This block is the oil end of an air-driven pump under a tank. Measure x from its cylinder face, y from its middle, z from its underside.

- Plunger: 15.95 mm, along x at z 21, stopping at x 47; O-ring 16 × 2.5.
- Cylinder head: nose 20.15 × 3 mm; four M5 screws on a 30 mm circle.
- Tank floor at z 75: M6 screws at x 10 and 80, y ±10; suction at x 44; return at x 66, y 7.5. A 2 mm O-ring seals each.
- Suction valve: G1/4 seat, 8 mm ball.
- Delivery valve: 6 mm ball, G3/8 plug with 22 mm head.
- Vent valve: 9.95 mm shuttle, 15.95 mm seat, G1/2 plug with 26 mm head.
- Ports: outlet G1/4 below, gauge G1/8 in front, M6 bleed screw.
- It must clear its own air.
- Loads: 70 bar; 600 N prying on the screws at x 10.
- Mineral oil, -5 to 40 °C; 1,000 a year.

Plunger, three valves, tank and outlet all meet in this body, which must hold 70 bar. I mill it from 6061-T6 bar, 105 × 35 × 75 mm, and hard anodise it. A casting would still need every bore drilled, and would risk porosity between passages. Each passage starts in a port or seal seat, so none needs an extra plug.

The widest pressure room is the G1/2 port, 21 mm across with 7 mm of wall at its side: 7 × 21 / (2 × 7) = 10.5 MPa. The delivery valve lies 25 mm above the vent valve, which leaves 1 mm between the plugs' heads.

The plunger's bore ends at x 48, only 1 mm past its tip, so little air stays there. The delivery passage leaves from the room round the suction ball, above the plunger, and takes air out first.

Recesses 1.5 mm deep squeeze the floor's O-rings by 25%, while block and floor meet metal to metal. The M6 screws can then be tightened fully against the prying load.

The model, in CadQuery:

```python
"""Pump block."""

from math import cos, radians, sin, tan
import cadquery as cq


class Thread:
    def __init__(self, d, pitch, drill, angle=60):
        self.d, self.pitch, self.drill, self.angle = d, pitch, drill, angle


class Port:
    def __init__(self, thread, tapped, drilled):
        self.thread, self.tapped, self.drilled = thread, tapped, drilled


M5 = Thread(5, 0.8, 4.2)
M6 = Thread(6, 1, 5)
G18, G14 = Thread(9.73, 0.907, 8.8, 55), Thread(13.16, 1.337, 11.8, 55)
G38, G12 = Thread(16.66, 1.337, 15.25, 55), Thread(20.96, 1.814, 19, 55)
BLOCK_L = 105
BLOCK_W = 35
BLOCK_H = 75
AXIS_Z, SHUTTLE_Z, DELIVERY_Z = 21, 30, 55
SUCTION_X, OUTLET_X = 44, 83
RETURN_X, RETURN_Y = 66, 7.5
GAUGE_X, GAUGE_Z, BLEED_Z = 93, 12, 42
FLOOR_SCREWS = [(x, y) for x in (10, 80) for y in (-10, 10)]
HEAD_PCD = 30
SUCTION_PORT, OUTLET_PORT, GAUGE_PORT = Port(G14, 14, 23.5), Port(G14, 15.25, 17.5), Port(G18, 9, 10.5)
SHUTTLE_PORT, DELIVERY_PORT = Port(G12, 19, 26), Port(G38, 15.5, 18)
BLEED_PORT = Port(M6, 11, 12.5)
FLOOR_TAP = Port(M6, 17.5, 19.5)
HEAD_TAP = Port(M5, 14, 17)
PLUNGER_BORE, GLAND = (16, 48), (20.2, 6.3)
VENT_BORE, VENT_ROOM, SHUTTLE_BORE, FEED = (16, 35), (14, 43), (10, 52), (5, 58)
SUCTION_SEAL, SMALL_SEAL = (30.2, 1.5), (11.2, 1.5)  # seats of the rings under the floor, one round each of its holes
SPRING_POCKET, SUCTION_WAY, SUCTION_OFFSET = (5.5, 31.5), (4, 23), 3.75  # the open ball lies on the pocket's rim, and the oil passes beside it
DELIVERY_ROOM, DELIVERY_WAY = (7.5, 33), (4.5, 56)
RETURN_WAY, RISER, BLEED_WAY = (4, BLOCK_H - SHUTTLE_Z), (5, 53), (3, BLOCK_W / 2)
DRILL_POINT = 140  # ends the suction way
SEAL_LEAD, SEAL_LEAD_ANGLE = 0.6, 30  # on each bore that an O-ring enters
GAUGE_WAY, GAUGE_TILT, GAUGE_SWING, GAUGE_OFFSET = (3, 23), 25, 30, 2.5  # slanted, into the outlet
SUCTION_Z = BLOCK_H - SUCTION_SEAL[1]
RIM_Z = SUCTION_Z - SUCTION_PORT.drilled
FACING = {"left": (-1, 0, 0), "right": (1, 0, 0), "front": (0, -1, 0), "top": (0, 0, 1), "bottom": (0, 0, -1)}
DRILLINGS = [
    ("left", (0, 0, AXIS_Z), None, [GLAND, PLUNGER_BORE]),  # pump chamber
    *[("left", (0, HEAD_PCD / 2 * cos(radians(a)), AXIS_Z + HEAD_PCD / 2 * sin(radians(a))), HEAD_TAP, []) for a in range(45, 360, 90)],
    ("right", (BLOCK_L, 0, SHUTTLE_Z), SHUTTLE_PORT, [VENT_BORE, VENT_ROOM, SHUTTLE_BORE, FEED]),  # vent valve; its shuttle is fed from the chamber
    ("right", (BLOCK_L, 0, DELIVERY_Z), DELIVERY_PORT, [DELIVERY_ROOM, DELIVERY_WAY]),  # delivery valve, fed from the chamber's highest point
    ("top", (SUCTION_X, 0, BLOCK_H), None, [SUCTION_SEAL]),
    ("top", (SUCTION_X, 0, SUCTION_Z), SUCTION_PORT, [SPRING_POCKET]),  # suction valve
    ("top", (SUCTION_X + SUCTION_OFFSET, 0, RIM_Z), None, [SUCTION_WAY]),  # suction valve to chamber
    ("top", (RETURN_X, RETURN_Y, BLOCK_H), None, [SMALL_SEAL, RETURN_WAY]),  # vent valve to tank
    *[("top", (x, y, BLOCK_H), None, [SMALL_SEAL]) for x, y in FLOOR_SCREWS],
    *[("top", (x, y, BLOCK_H - SMALL_SEAL[1]), FLOOR_TAP, []) for x, y in FLOOR_SCREWS],
    ("bottom", (OUTLET_X, 0, 0), OUTLET_PORT, [RISER]),  # oil outlet, G1/4 port; the riser passes the vent valve
    ("front", (GAUGE_X, -BLOCK_W / 2, GAUGE_Z), GAUGE_PORT, []),  # gauge, G1/8 port
    ("front", (OUTLET_X, -BLOCK_W / 2, BLEED_Z), BLEED_PORT, [BLEED_WAY]),  # bleeds the riser
]
SEAL_BORES = [("left", (0, 0, AXIS_Z), GLAND[0]),
              ("right", (BLOCK_L - SHUTTLE_PORT.drilled, 0, SHUTTLE_Z), VENT_BORE[0]),
              ("right", (BLOCK_L - VENT_ROOM[1], 0, SHUTTLE_Z), SHUTTLE_BORE[0])]
GAUGE_SIDE = cq.Vector(-cos(radians(GAUGE_SWING)), 0, sin(radians(GAUGE_SWING)))
GAUGE_FROM = cq.Vector(GAUGE_X, -BLOCK_W / 2, GAUGE_Z) - GAUGE_SIDE * GAUGE_OFFSET
GAUGE_ALONG = GAUGE_SIDE * sin(radians(GAUGE_TILT)) + cq.Vector(0, cos(radians(GAUGE_TILT)), 0)


def sink(body, plane, d, depth):
    """A flat-bottomed hole below the plane's origin."""
    return body.copyWorkplane(cq.Workplane(plane)).hole(d, depth)


def tap(body, plane, port):
    """A tapped hole below the plane's origin."""
    body = sink(body, plane, port.thread.d, port.tapped)
    return sink(body, plane, port.thread.drill, port.drilled)


block = cq.Workplane("XY").box(BLOCK_L, BLOCK_W, BLOCK_H, centered=(False, True, False))

for face, mouth, port, steps in DRILLINGS:
    plane = cq.Plane(origin=mouth, normal=FACING[face])
    if port:
        block = tap(block, plane, port)
    for step in steps:
        block = sink(block, plane, *step)

for face, mouth, d in SEAL_BORES:
    block = block.cut(cq.Workplane(obj=cq.Solid.makeCone(
        d / 2 + SEAL_LEAD, d / 2, SEAL_LEAD / tan(radians(SEAL_LEAD_ANGLE)),
        cq.Vector(*mouth), cq.Vector(*FACING[face]) * -1)))

block = block.cut(cq.Workplane(obj=cq.Solid.makeCone(
    SUCTION_WAY[0] / 2, 0, SUCTION_WAY[0] / 2 / tan(radians(DRILL_POINT / 2)),
    cq.Vector(SUCTION_X + SUCTION_OFFSET, 0, RIM_Z - SUCTION_WAY[1]), cq.Vector(0, 0, -1))))

block = sink(block, cq.Plane(origin=GAUGE_FROM, normal=GAUGE_ALONG * -1), *GAUGE_WAY)

result = block
```
